- Half of a housing for a worm drive in a robot's shoulders and neck. It parts on the plane of the worm's axis, square to the wheel's axis.
- Datum: wheel axis at the parting plane.
- Wheel: bearing 20 × 32 × 7, inner face 11 mm off the plane. Its hub ends at 24.5 mm, where the driven part turns.
- Worm: vertical, 23.5 mm forward. Bearings 10 × 19 × 5 start 11 mm above and below; a 14 × 20 × 0.5 shim lies over the upper one.
- Servo below: 40 × 20 × 34 mm, top face 19 mm down, reaching 10 mm forward of the worm. Its plugs need a way out.
- Steel plate 20 mm behind: two 4.2 mm tapping screws for this half, 16 mm off the plane, 25 and 50 mm down.
- The other half brings three 2.9 × 16 tapping screws.
- Peak torque 20.6 N m at 15 mm pitch radius.
- 180 a year.

The worm's thrust rules this part: 20.6 N m / 15 mm is about 1,370 N along the worm, in either direction. The lower worm bearing pushes on a ledge 2.5 mm wide, about 130 mm² round both halves, so the plastic sees some 11 MPa. The upper one has a little more, through its shim.

The lower ledge is thin, though: the servo's pocket lies under it and leaves 2.9 mm. With a lever of 1.5 mm round a root 62 mm long, the thrust bends it at about 24 MPa. Beside the worm that pulls the printed layers apart, and there ABS bears hardly more. ABS would leave the ledge no margin at peak torque, so the part is of laser-sintered PA12, which bears some 40 MPa across its layers too, about 1.7 times that stress. The other half carries its share of the same ledge, so its designer is asked to make it of the same PA12.

Printing copes with the pockets for gears, servo and plugs at 180 a year without a mould. A print isn't true enough for gear centres, though, so it is printed with the parting face up, and the bearing seats and two 3 mm dowel holes are then machined in one set-up. The dowels are pressed into this half.

The block is 58 × 84 mm and 24 mm deep, so the wheel's hub stands 0.5 mm proud and the driven part turns clear. A lip of 1.5 mm holds the wheel's bearing. A recess in the outer face leaves 2.9 mm of wall beside the servo.

The part in build123d (millimetres):

```python
"""Gear case A, of laser-sintered PA12: the ledge under the worm is too thin for ABS."""

import math
from collections import namedtuple
from functools import cache
from build123d import *

ADD = Mode.ADD
CUT = Mode.SUBTRACT
HALVES = FRONT, BACK = -1, 1
X, Y, Z = Vector(1, 0, 0), Vector(0, 1, 0), Vector(0, 0, 1)
FAR = 1000  # beyond any piece
FIT = 0.1  # room round what lies in a printed pocket
Servo = namedtuple("Servo", "length width height near boss spline spline_root teeth spline_h screw")
BUS_SERVO = Servo(40, 20, 34, 10, 13, 5.9, 5.3, 25, 4, 3)  # the standard servo's 25-tooth spline
SERVO_BOSS_H = 1.5
SEAT_GRIP = 0.01
LEAD_IN = 0.6
BEARINGS = {"683": (3, 7, 3, 4.3), "695": (5, 13, 4, 7.6), "6801": (12, 21, 5, 14.9), "6802": (15, 24, 5, 17.9), "6804": (20, 32, 7, 23.8),
            "795": (5, 13, 4, 7.6), "788": (8, 16, 5, 10.6), "71800": (10, 19, 5, 12.9)}
Motor = namedtuple("Motor", "piece rated peak rpm")  # N m at the servo's output
SHOULDER_MOTOR = Motor("Bus servo", 1.2, 2.45, 100)
ELBOW_MOTOR = Motor("Elbow servo", 0.65, 0.78, 150)
CASE_HALF, HUB_HALF, LIP, THRUST_LEDGE, SENSOR_FLOOR = 24, 24.5, 3, 2.5, 2.5
CLUTCH_FLANGE = 2
LINING_T = 1
Stage = namedtuple("Stage", "name motor module worm_d centres thread seat near far shim face hub hub_end bearing hexagon plate_t")
SHOULDER_STAGE = Stage("Large", SHOULDER_MOTOR, 1.5, 17, 23.5, 10, 11, "71800", "71800", (14, 20), 12, 11, HUB_HALF, "6804", 12, 8)
ELBOW_STAGE = Stage("Small", ELBOW_MOTOR, 1, 12, 16, 7.5, 9, "788", "795", (8, 14), 9, 8.5, HUB_HALF - LINING_T - CLUTCH_FLANGE, "6802", 8, 3)
SHIM_T, SEAT_RELIEF = 0.5, 2  # each worm's DIN 988 shim is picked from 0.2 to 0.8, so that its bearings have no end play; the cutter of their seats runs out in the relief
CASE_DOWEL = (3, 12)
DOWEL_GRIP, DOWEL_PLAY, DOWEL_ROOM = 0.03, 0.02, 1.5
WORM_RATIO = 20
WHEEL_RIM = 1.3
SENSOR_SIZE, ELBOW_MAGNET = (6, 10, 2.5), (31, 36, 5)
CASE_BACK = 20
CASE_FRONT = 38
CASE_TOP = 26
CASE_BOTTOM = 58
CASE_SCREWS, CASE_BOLTS = [(-14, -37), (25, 21), (-14, 19)], [(16, -25), (-16, -25), (16, -50), (-16, -50)]
CASE_DOWELS = [(33, 21.5), (-13, -50)]
PAN_HEADS = {2: (3.8, 1.66), 2.9: (5.5, 2.4), 3.5: (6.6, 2.9), 4.2: (8, 3.5)}
CLEAR = {2: 2.4, 2.9: 3.4, 3: 3.4, 3.5: 4, 4: 4.5, 4.2: 4.8, 5: 5.5, 6: 6.6, 8: 9}
PILOT = {2: 1.6, 2.9: 2.3, 3.5: 2.8, 4.2: 3.3}
SHELL_SCREW_SEAT = 6  # how far from the parting, toward +y, the screws of two half housings bear


def frame(origin, z=Z, x=None):
    return Location(Plane(Vector(origin), x_dir=x, z_dir=z))


def both(half):
    return -half, half


def block(x, y, z, mode=ADD):
    """A box between two values on each axis."""
    with Locations(tuple(sum(span) / 2 for span in (x, y, z))):
        Box(*(abs(span[1] - span[0]) for span in (x, y, z)), mode=mode)


def rod(d, start, end, mode=ADD):
    run = Vector(end) - Vector(start)
    with Locations(frame(start, run)):
        Cylinder(d / 2, run.length, align=(Align.CENTER, Align.CENTER, Align.MIN), mode=mode)


def disc(d, z0, z1, mode=ADD):
    rod(d, (0, 0, z0), (0, 0, z1), mode)


def cross_rods(d, spots, y0, y1, mode=CUT):
    """Holes or bosses along y, at (x, z)."""
    with Locations(*[(x, 0, z) for x, z in spots]):
        rod(d, (0, y0, 0), (0, y1, 0), mode)


def turned(profile, mode=ADD):
    """Revolves (diameter, z) corners about z."""
    with BuildSketch(Plane.XZ) as section:
        Polygon(*[(d / 2, z) for d, z in profile], align=None)
    revolve(section.sketch, Axis.Z, mode=mode)


def prism(points, y0, y1, mode=ADD, radius=0):
    """Extrudes (x, z) corners along y."""
    with BuildSketch(Plane.XZ.offset(-y0)) as section:
        Polygon(*points, align=None)
        if radius:
            fillet(section.vertices(), radius)
    extrude(section.sketch, y1 - y0, dir=Y, mode=mode)


def socket(d, mouth, floor):
    """The room of a blind bore along z, with a lead-in."""
    inward = math.copysign(LEAD_IN, floor - mouth)
    with BuildPart() as room:
        turned([(0, mouth - inward), (d + 4 * LEAD_IN, mouth - inward), (d, mouth + inward), (d, floor), (0, floor)])
    return room.part


def screw_seats(half, spots, depth=12, seat=SHELL_SCREW_SEAT):
    """Two half housings are drawn together from the +y side by 2.9 thread-forming screws."""
    if half == FRONT:
        cross_rods(PILOT[2.9], spots, 1, -depth)
    else:
        cross_rods(CLEAR[2.9], spots, -1, seat)
        cross_rods(PAN_HEADS[2.9][0] + 0.9, spots, seat, FAR)


def dowel_bore(half):
    """The dowels of two half housings are pressed into the one at -y."""
    return round(CASE_DOWEL[0] + (-DOWEL_GRIP if half == FRONT else DOWEL_PLAY), 2)


def dowel_seats(half, spots):
    cross_rods(dowel_bore(half), spots, 0, half * (CASE_DOWEL[1] / 2 + DOWEL_ROOM))


def servo_socket(servo, way):
    return Vector(servo.near - servo.length + 8, way * servo.width / 2, 8 - servo.height)


def servo_height(stage):
    return stage.seat + BEARINGS[stage.near][2] + LIP


def wheel_profile(stage):
    """Half of the worm wheel's blank, from the end of a hub to its teeth."""
    bore, _, _, ring = BEARINGS[stage.bearing]
    collar = min(ring - 0.3, stage.module * (WORM_RATIO - 3))
    return [(bore - 1, stage.hub_end), (bore + SEAT_GRIP, stage.hub_end - 0.5), (bore + SEAT_GRIP, stage.hub), (collar, stage.hub), (collar, stage.face / 2), (stage.module * (WORM_RATIO + 2 * WHEEL_RIM), stage.face / 2)]


def sensor_floor(stage):
    return stage.hub + BEARINGS[stage.bearing][2] + SENSOR_FLOOR


def magnet_size(stage):
    bore = BEARINGS[stage.bearing][0]
    return bore + 0.1, bore + 5, SENSOR_SIZE[2]


def sensor_x(stage):
    """It stands beside the magnet's rim; at the elbow, under its face."""
    return -sum(ELBOW_MAGNET[:2]) / 4 if stage is ELBOW_STAGE else -(magnet_size(stage)[1] + SENSOR_SIZE[0]) / 2 - 1


@cache
def stage_room(stage):
    """What a worm stage takes out of its two half housings."""
    _, outside, width, _ = BEARINGS[stage.bearing]
    (_, far, far_w, _), (_, near, near_w, _) = BEARINGS[stage.far], BEARINGS[stage.near]
    top, floor, servo = servo_height(stage), sensor_floor(stage), BUS_SERVO
    far_ledge, near_ledge = -stage.seat - far_w - SHIM_T, stage.seat + near_w
    with BuildPart() as room:
        cross_rods(max(wheel_profile(stage)[-1][0], outside + 1.2) + 1.2, [(0, 0)], *both(stage.hub - 0.5), ADD)
        for way in HALVES:
            add(frame((0, 0, 0), way * Y) * socket(outside, stage.hub - 0.5, stage.hub + width))
        cross_rods(outside - 3, [(0, 0)], *both(CASE_HALF + 5), ADD)
        block((0, stage.centres), both(min(stage.worm_d / 2 + stage.module + 0.75, stage.hub - 0.5) - 0.1), both(stage.seat))
        block((0, stage.centres), both(5.5), (0, stage.seat + 2.5))
        with Locations((stage.centres, 0, 0)):
            disc(stage.worm_d + 2 * stage.module + 1.5, *both(stage.seat))
            disc(far, far_ledge, 0)
            disc(stage.shim[1] + 2 * FIT, far_ledge, far_ledge + SEAT_RELIEF)
            disc(far - 2 * THRUST_LEDGE, far_ledge - 0.5, 0)
            disc(near, 0, near_ledge)
            disc(near + 0.6, near_ledge - SEAT_RELIEF, near_ledge)
            disc(near + 0.6, stage.thread, stage.seat)
            disc(near - 2 * THRUST_LEDGE, 0, top)
            disc(servo.boss + 0.6, top - SERVO_BOSS_H - FIT, top)
            block((servo.near - servo.length - FIT, servo.near + FIT), both(servo.width / 2 + FIT), (top - FIT, top + servo.height + FIT))
            with Locations((servo_socket(servo, 1).X + 4, 0, top - servo_socket(servo, 1).Z)):
                Box(19, servo.width + 12, 8)  # room for the plugs
        for way in HALVES:
            block((sensor_x(stage) - SENSOR_SIZE[0] / 2 - 4, 0), (way * floor, way * (CASE_HALF + 5)), both(SENSOR_SIZE[1] / 2 + 0.3))
    return room.part


CASE_STAGE = frame((0, 0, 0), -Z, X)  # a worm stage with its servo below


@cache
def make_gear_case(half):
    """Housing of a worm drive; its back, at -x, is screwed to the steel plate. The FRONT half lies at -y of the parting plane"""
    with BuildPart() as case:
        prism([(-CASE_BACK, CASE_TOP), (CASE_FRONT, CASE_TOP), (CASE_FRONT, -CASE_BOTTOM), (-CASE_BACK, -CASE_BOTTOM)], 0, half * CASE_HALF, radius=3)
        add(CASE_STAGE * stage_room(SHOULDER_STAGE), mode=CUT)
        block((-4, 12), (0, half * FAR), (-49, -41), CUT)  # window for the servo's plugs
        prism([(-18, 0), (-8, 0), (-8, -20), (3, -38), (3, -44), (-3, -44), (-3, -38), (-18, -19)], half * sensor_floor(SHOULDER_STAGE), half * FAR, CUT)  # groove for an angle sensor's lead; only the other half carries the sensor
        block((16, CASE_FRONT - 3), (half * 13, half * FAR), (-CASE_BOTTOM + 3, -20), CUT)
        screw_seats(half, CASE_SCREWS)
        dowel_seats(half, CASE_DOWELS)
        for y, z in CASE_BOLTS:
            if y * half > 0:
                rod(PILOT[4.2], (-CASE_BACK, y, z), (-CASE_BACK + 14, y, z), CUT)
    return case.part


result = make_gear_case(FRONT)
```
